Half of a small spring clip for holding wires and boards, this part also mounts the clip on its arm. The pivot is the datum: a 2 mm rivet carrying a spring coil 7.1 mm across and 5 mm wide, one leg of which pushes on this part behind the pivot. The mating jaw is 6.2 mm wide at its ears and turns between this part's; it has four teeth of 2.5 mm pitch and 0.8 mm height, starting 10 mm ahead on a line through the pivot, and a nose 3.8 mm wide ending at 22 mm. Behind, a 4.4 mm pin comes in from the rear and ends 20 mm from the pivot; a screw in a surrounding sleeve squeezes this part onto it with 440 N. Gripping thick work loads the pivot with 40 N. The need is 200,000 a year.

One folded sheet can be jaw, pivot ears and mounting at once. I use cold-rolled strip of S355 strength, 0.46 mm thick, blanked, pressed to a channel, trimmed and pierced; then the tail is rolled on a mandrel and the part is nickel plated.

The channel is 7.4 mm wide at the ears, so the mating jaw has 0.14 mm of play a side. The pivot holes are 2.1 mm and lie 4.1 mm above the channel's back, which just clears the coil's radius of 3.55 mm inside the sheet. From 8 mm ahead the channel narrows from 5.4 mm to the 3.8 mm nose. The teeth follow the mating jaw's, half a pitch out of step, with 0.08 mm of play so that they mesh.

The tail ends 32 mm behind the pivot and overlaps the pin by 12 mm. Its bore is 4.5 mm. Closing the 0.1 mm of play takes 0.3 mm of circumference, and the 0.6 mm seam allows that.

CAD program (CadQuery, mm):

```python
"""Fixed jaw. The tail leaves the press as a U, and is then rolled shut but for a seam.

x runs from the pivot to the nose, z from the channel's back up to the teeth; the pivot is at z = PIVOT_H.
"""

from math import pi
import cadquery as cq

JAW_T = 0.46
JAW_R = 1.1
JAW_L = 22
JAW_SLOPE = 7.25
NOSE_W = 3.8
OUTER_W = 7.4
PIVOT_H = 4.1
PIVOT_HOLE = 2.1
TEETH, TOOTH_X, TOOTH_PITCH, TOOTH_H, TOOTH_PLAY = 4, 10, 2.5, 0.8, 0.04
TAIL_BORE = 4.5
TAIL_D, TAIL_R, TAIL_FRONT, TAIL_SLANT, TAIL_END, SEAM_W = TAIL_BORE + 2 * JAW_T, 2.65, -17, 4, -32, 0.6
BITE_ROW = (8, 5.4, JAW_R)
FIXED_ROWS = [(TAIL_END, TAIL_D, TAIL_R), (TAIL_FRONT, TAIL_D, TAIL_R), (-8, OUTER_W, JAW_R), (5, OUTER_W, JAW_R), BITE_ROW]
FIXED_WALL, FIXED_EAR_R = [(8, 2.4), (5.5, 2.7), (3.6, 6.4), (-4, 6.4), (-7, 2.5), (TAIL_FRONT + 1, 2.5)], 5


def jaw_form(rows, inset):
    """The solid that a jaw wraps: rows of (x, width, corner radius), then the round nose."""
    nose_x, height = JAW_L - NOSE_W / 2, 10
    top = inset + height
    sections = []
    for x, width, radius in (*rows, (nose_x, NOSE_W, JAW_R)):
        half, r = width / 2 - inset, radius - inset
        section = (
            cq.Workplane("YZ", origin=(x, 0, 0))
            .moveTo(-half, top)
            .lineTo(-half, inset + r)
            .tangentArcPoint((r, -r))
            .lineTo(half - r, inset)
            .tangentArcPoint((r, r))
            .lineTo(half, top)
            .close()
        )
        sections.append(section.val())
    half, r = NOSE_W / 2 - inset, JAW_R - inset
    nose = (
        cq.Workplane("YZ", origin=(nose_x, 0, 0))
        .moveTo(0, inset)
        .lineTo(r - half, inset)
        .tangentArcPoint((-r, r))
        .lineTo(-half, top)
        .lineTo(0, top)
        .close()
        .revolve(180, (0, 0, 0), (0, 1, 0))
    )
    return cq.Workplane(obj=cq.Solid.makeLoft(sections, True)).union(nose)


def teeth(side):
    """The toothed edge from the nose backward; side 1 and side -1 mesh."""
    bite = cq.Location((0, PIVOT_H - TOOTH_PLAY, 0), (0, 0, 1), -JAW_SLOPE)
    zigzag = [(TOOTH_X + i * TOOTH_PITCH / 2, side * (-1) ** i * TOOTH_H / 2) for i in range(2 * TEETH)]
    points = [
        (bite * cq.Location((x, y, 0))).toTuple()[0][:2]
        for x, y in (*zigzag, (TOOTH_X + (TEETH - 0.25) * TOOTH_PITCH, 0), (JAW_L + 1, 0))
    ]
    return points[::-1]


def fixed_form(inset):
    return jaw_form(FIXED_ROWS, inset)


def tail_bar(size, radius):
    """A square bar with round corners, along the tail."""
    section = cq.Sketch().rect(size, size).vertices().fillet(radius)
    return (
        cq.Workplane("YZ", origin=(TAIL_FRONT, 0, TAIL_D / 2))
        .placeSketch(section)
        .extrude(TAIL_END - TAIL_FRONT)
    )


rolled = True

tail_h = TAIL_D + 0.1 if rolled else (TAIL_D - SEAM_W) / 2 + (TAIL_D - JAW_T) * pi / 4
jaw = fixed_form(0).cut(fixed_form(JAW_T))
if rolled:
    pressed_tail = (
        cq.Workplane("YZ", origin=(TAIL_FRONT, 0, TAIL_D))
        .rect(2 * TAIL_D, 2 * TAIL_D)
        .extrude(TAIL_END - TAIL_FRONT)
    )
    seam = (
        cq.Workplane("YZ", origin=(TAIL_FRONT, 0, TAIL_D))
        .rect(SEAM_W, TAIL_D)
        .extrude(TAIL_END - TAIL_FRONT)
    )
    tail = tail_bar(TAIL_D, TAIL_R).cut(tail_bar(TAIL_BORE, TAIL_R - JAW_T)).cut(seam)
    jaw = jaw.cut(pressed_tail).union(tail)

outline = [
    (TAIL_END, -1),
    (JAW_L + 1, -1),
    *teeth(1),
    *FIXED_WALL,
    (TAIL_FRONT - TAIL_SLANT, tail_h),
    (TAIL_END, tail_h),
    (TAIL_END, -1),
]
side = cq.Sketch().polygon(outline).vertices(">Y").fillet(FIXED_EAR_R)
jaw = jaw.intersect(cq.Workplane("XZ").placeSketch(side).extrude(OUTER_W, both=True))

pivot = cq.Workplane("XZ", origin=(0, 0, PIVOT_H)).circle(PIVOT_HOLE / 2).extrude(OUTER_W, both=True)
result = jaw.cut(pivot)
```
